Design the large gear of a stepped planet for a robot joint.
- It meshes with a sun of 15 teeth, module 1, 20°, shift +0.3, at 27 mm centres, and turns it down by 2.6:1.
- It drives a hardened pinion through the pinion's own teeth: 18, module 1, shift +0.3, tips ground to 18.96 mm. No press fit: needles run inside that pinion.
- Datum: the rear thrust washer (21 mm across), z = 0, forward positive. The sun's teeth reach from z = -1 to 9; a fixed ring gear begins at z = 9.5.
- Round the planet's axis, carrier posts leave a radius of 21 mm.
- At peak, 1.6 kN at the teeth and 30 N m into the pinion.
- Three planets mesh at once, so all must be timed alike, and the fitter must see how.
- 1,800 a year, in grease.

The ratio gives 15 × 2.6 = 39 teeth. A shift of -0.3 balances the sun's and keeps the centres at 27 mm. The tips then reach a radius of 20.2 mm, 0.8 mm inside the posts.

The wheel is 8.5 mm wide, which fits between washer and ring gear. It is hobbed from 16MnCr5 and case-hardened for the tooth load. The hole is broached to the pinion's tooth form, with a little room for glue, so the flanks carry the torque and nothing squeezes the needles' track. That room is 0.04 mm of play at the spline, which is 0.09 mm at the wheel's own teeth and more than the 0.06 mm of backlash at the sun. So each wheel is bonded in a jig that centres it and times all three alike. 30 N m over 18 teeth is only about 25 MPa on them. The washer overlaps the 19 mm hole and keeps the wheel on its spline.

39 and 18 share the factor three, so a wheel tooth lines up with a pinion tooth at three places. Three 3 mm holes mark them, and the fitter puts each planet in with one of these pointing outward. Six 4 mm holes between them make the marks easy to tell apart and save some weight.

The model, in CadQuery:

```python
"""Planet wheel. It is drawn in its place in the joint: the front face of the rear thrust washer, the brief's z = 0, is at z = -27 here."""

import math
import cadquery as cq

EDGE = 0.3  # broken edge
LEAD = 0.5  # lead-in
BOND = 0.04
POST_Z = -28
MODULE, PRESSURE_ANGLE, SHIFT = 1, 20, 0.3
SUN_BACKLASH, RING_BACKLASH = 0.03, 0.03  # off each gear of that mesh; with the needles' play, 10 arcmin at the output
WHEEL_TEETH = 39
PINION_TEETH = 18
WHEEL_TIP_D = MODULE * (WHEEL_TEETH + 2 - 2 * SHIFT)
WHEEL_WASHER = (8.1, 21, 1)
END_PLAY = 0.1
PLANET_BACK_Z = POST_Z + WHEEL_WASHER[2] + END_PLAY
WHEEL_W, WHEEL_HOLE_D, TIMING_HOLE_D, WHEEL_HOLE_PCD = 8.5, 4, 3, 26.5
TIMING_HOLES = range(0, 360, 120)  # where a tooth of the wheel is in line with one of the pinion
WHEEL_HOLES = [a for a in range(0, 360, 40) if a not in TIMING_HOLES]
PINION_SPLINE_D, PINION_SPLINE_BORE = 19, 17.2


def polar(r, angle):
    return r * math.cos(math.radians(angle)), r * math.sin(math.radians(angle))


def flank(teeth, shift, inner_d, outer_d, thinned):
    """Radius and half angle of an involute tooth, from root to tip."""
    alpha = math.radians(PRESSURE_ANGLE)
    base = MODULE * teeth / 2 * math.cos(alpha)
    half = (math.pi / 2 + 2 * shift * math.tan(alpha) - thinned / MODULE) / teeth + math.tan(alpha) - alpha
    first, last = (math.sqrt(max((d / 2 / base) ** 2 - 1, 0)) for d in (inner_d, outer_d))
    rolls = [math.sqrt(first**2 + (last**2 - first**2) * (k / 4) ** 1.5) for k in range(5)]
    return [(base * math.hypot(1, t), math.degrees(half - t + math.atan(t))) for t in rolls]


def toothed(teeth, shift, inner_d, outer_d, thinned):
    """The outline of an involute wheel with a tooth on +x. Not thinned but thickened, it is the hole of an inner gear."""
    side, step = flank(teeth, shift, inner_d, outer_d, thinned), 360 / teeth
    foot, tip = side[0][1], side[-1][1]
    radial_foot = side[0][0] > inner_d / 2 + 0.01
    outline = cq.Workplane("XY", origin=(0, 0, PLANET_BACK_Z)).moveTo(*polar(inner_d / 2, -foot))
    for middle in (k * step for k in range(teeth)):
        rising = [polar(r, middle - a) for r, a in side]
        falling = [polar(r, middle + a) for r, a in reversed(side)]
        if radial_foot:
            outline = outline.lineTo(*rising[0])
        outline = (
            outline.spline(rising[1:], includeCurrent=True)
            .threePointArc(polar(outer_d / 2, middle), polar(outer_d / 2, middle + tip))
            .spline(falling[1:], includeCurrent=True)
        )
        if radial_foot:
            outline = outline.lineTo(*polar(inner_d / 2, middle + foot))
        outline = outline.threePointArc(
            polar(inner_d / 2, middle + step / 2), polar(inner_d / 2, middle + step - foot)
        )
    return outline.close()


def hobbed(teeth, shift, thinned):
    return toothed(teeth, shift, MODULE * (teeth - 2.5 + 2 * shift), MODULE * (teeth + 2.2 + 2 * shift), thinned)


def pinion_spline():
    return toothed(PINION_TEETH, SHIFT, PINION_SPLINE_BORE - 0.2, PINION_SPLINE_D, RING_BACKLASH - BOND)


part = (
    cq.Workplane("XY", origin=(0, 0, PLANET_BACK_Z))
    .circle(WHEEL_TIP_D / 2)
    .extrude(WHEEL_W)
    .edges("%CIRCLE")
    .chamfer(LEAD)
    .faces(">Z")
    .workplane()
    .cskHole(PINION_SPLINE_BORE, PINION_SPLINE_BORE + 2 * EDGE, 90)
)
part = part.intersect(hobbed(WHEEL_TEETH, -SHIFT, SUN_BACKLASH).extrude(WHEEL_W))
part = part.cut(pinion_spline().extrude(WHEEL_W))
for d, angles in ((WHEEL_HOLE_D, WHEEL_HOLES), (TIMING_HOLE_D, TIMING_HOLES)):
    part = (
        part.faces(">Z")
        .workplane(origin=(0, 0, 0))
        .pushPoints([polar(WHEEL_HOLE_PCD / 2, a) for a in angles])
        .cskHole(d, d + 2 * EDGE, 90)
    )

result = part
```
